This cross member joins the two side rails of a desktop 3D printer's base and helps to hold up the column on the left rail. The rails' inner faces are 220 mm apart, and its top and underside lie level with theirs, 60 mm apart. An M10 screw reaches each end at mid height from the rail's slot, whose lip is 4.5 mm thick. Measured from the left end, a brace stands on top with M8 bolts at 34 and 68 mm on the centre line, and brings up to 20 N m from the column. Underneath, a switch needs two 2.2 mm tapping screws at 165.25 and 174.75 mm, 7.6 mm behind the front face, and a cable saddle one 2.9 mm screw at 202 mm, 7.5 mm behind it. The bed may strike the front face with 180 N. Fifty are needed a year.

A 60 x 60 slotted profile in 6063-T6 fills the height between top and underside and brings most of the interfaces with it. Its top slot takes the brace's M8 slot nuts at 34 and 68 mm without any machining, and they can shift to suit the column. The core is already 8.5 mm, the tapping size for M10, so both ends are tapped 25 mm deep straight after sawing to 220 mm. An M10 x 25 screw loses 4.5 mm in the rail's lip and still engages 20.5 mm.

Only three holes are drilled, all in the underside: two of 1.75 mm for the switch and one of 2.4 mm for the saddle. They pass through the 1.8 mm skin into a hollow, so the screws hold in that skin alone. That is enough for a microswitch and a cable tie, but not for anything heavier.

The model, in FreeCAD:

```python
"""Tie. It stands on its left end at z = 0; its front faces -x and its underside -y."""

from math import hypot
import FreeCAD as App
import Part
from FreeCAD import Vector

Y = Vector(0, 1, 0)
Z = Vector(0, 0, 1)
SIDES = (-1, 1)
CORE = {2: 1.6, 3: 2.5, 4: 3.3, 5: 4.2, 6: 5.0, 8: 6.8, 10: 8.5}
PROFILE, PROFILE_R, SKIN = 60, 4.5, 1.8
SLOT, SLOT_LIP, SLOT_DEPTH, CHAMBER = 10.2, 4.5, 12, 20
SLOT_STEP, SLOT_STEP_DEPTH = 15, 0.8
SLOT_FLOOR, WEB, HUB_D = 2.5, 2.2, 17
END_THREAD = 25
HALF = PROFILE / 2
BASE_W = 340
TIE_L = BASE_W - 2 * PROFILE
COLUMN_Y = 203
BED_CABLE_X = 92
SWITCH_HOLES = 9.5
SWITCH_HOLE_Y = 3
SWITCH_STOP = 10.6  # the lever's height over the terminals' side at the slide's stop; it trips at 11.8
SWITCH_THREAD = 5
SWITCH_PILOT = 1.75
SWITCH_BACK = SWITCH_STOP - SWITCH_HOLE_Y
MOUNT_SCREW = 8
MOUNT_THREAD, MOUNT_PILOT = 5.5, 2.4
BED_ROD_X = 60
FIXED_TIE_Y = 188.5


def drilled(shape, places, d, depth, direction):
    return shape.cut([Part.makeCylinder(d / 2, depth, p, direction) for p in places])


def prism(points, length):
    corners = [Vector(x, y, 0) for x, y in points]
    return Part.Face(Part.makePolygon(corners + corners[:1])).extrude(Z * length)


def uprights(solid, length, pick):
    """The full-length edges along z whose x and y satisfy pick."""
    return [e for e in solid.Edges
            if e.BoundBox.ZLength > length - 0.01 and pick(e.CenterOfMass.x, e.CenterOfMass.y)]


def slot_section(length):
    """A T-slot for M8 nuts, opening toward +y at y = 0."""
    right = [(SLOT_STEP / 2, 1), (SLOT_STEP / 2, -SLOT_STEP_DEPTH), (SLOT / 2, -SLOT_STEP_DEPTH), (SLOT / 2, -SLOT_LIP),
             (CHAMBER / 2, -SLOT_LIP), (CHAMBER / 2, -SLOT_DEPTH), (0.6, -SLOT_DEPTH)]
    slot = prism([(-x, y) for x, y in right] + [(0, -SLOT_DEPTH - 0.6)] + right[::-1], length)
    return slot.makeFillet(0.8, uprights(slot, length, lambda x, y: abs(abs(x) - CHAMBER / 2) < 0.01))


def void_section(length):
    """The hollow between two neighbouring slots, in the +x +y quarter."""
    wall, skin, floor, web = CHAMBER / 2 + SKIN, HALF - SKIN, HALF - SLOT_DEPTH - SLOT_FLOOR, WEB / 2
    void = prism([(skin, wall), (skin, skin), (wall, skin), (wall, floor),
                  (web, floor), (web, web), (floor, web), (floor, wall)], length)
    void = void.cut(Part.makeCylinder(HUB_D / 2, length))
    void = void.makeFillet(1, uprights(void, length, lambda x, y: min(x, y) < skin - 1))
    return void.makeFillet(PROFILE_R - SKIN, uprights(void, length, lambda x, y: hypot(x - skin, y - skin) < 0.01))


def profile(length, both_ends=False):
    """A length of 60 x 60 with M10 in its core at z = 0."""
    body = Part.makeBox(PROFILE, PROFILE, length, Vector(-HALF, -HALF, 0))
    body = body.makeFillet(PROFILE_R, uprights(body, length, lambda x, y: True))
    void = void_section(length)
    slot = slot_section(length).translated(Y * HALF)
    hollows = [s.rotated(Vector(0, 0, 0), Z, 90 * i) for i in range(4) for s in (void, slot)]
    body = body.cut(hollows + [Part.makeCylinder(CORE[10] / 2, length)])
    body = drilled(body, [Vector(0, 0, 0)], 10, END_THREAD, Z)
    if both_ends:
        body = drilled(body, [Vector(0, 0, length)], 10, END_THREAD, -Z)
    return body


TIE_MOUNT_HOLE = Vector(FIXED_TIE_Y - MOUNT_SCREW - COLUMN_Y, -HALF, TIE_L / 2 + BED_CABLE_X)
TIE_SWITCH_HOLES = [Vector(SWITCH_BACK - HALF, -HALF, TIE_L / 2 + BED_ROD_X + s * SWITCH_HOLES / 2) for s in SIDES]

tie = profile(TIE_L, both_ends=True)
tie = drilled(tie, TIE_SWITCH_HOLES, SWITCH_PILOT, SWITCH_THREAD, Y)
tie = drilled(tie, [TIE_MOUNT_HOLE], MOUNT_PILOT, MOUNT_THREAD, Y)

result = tie
Part.show(result)
```
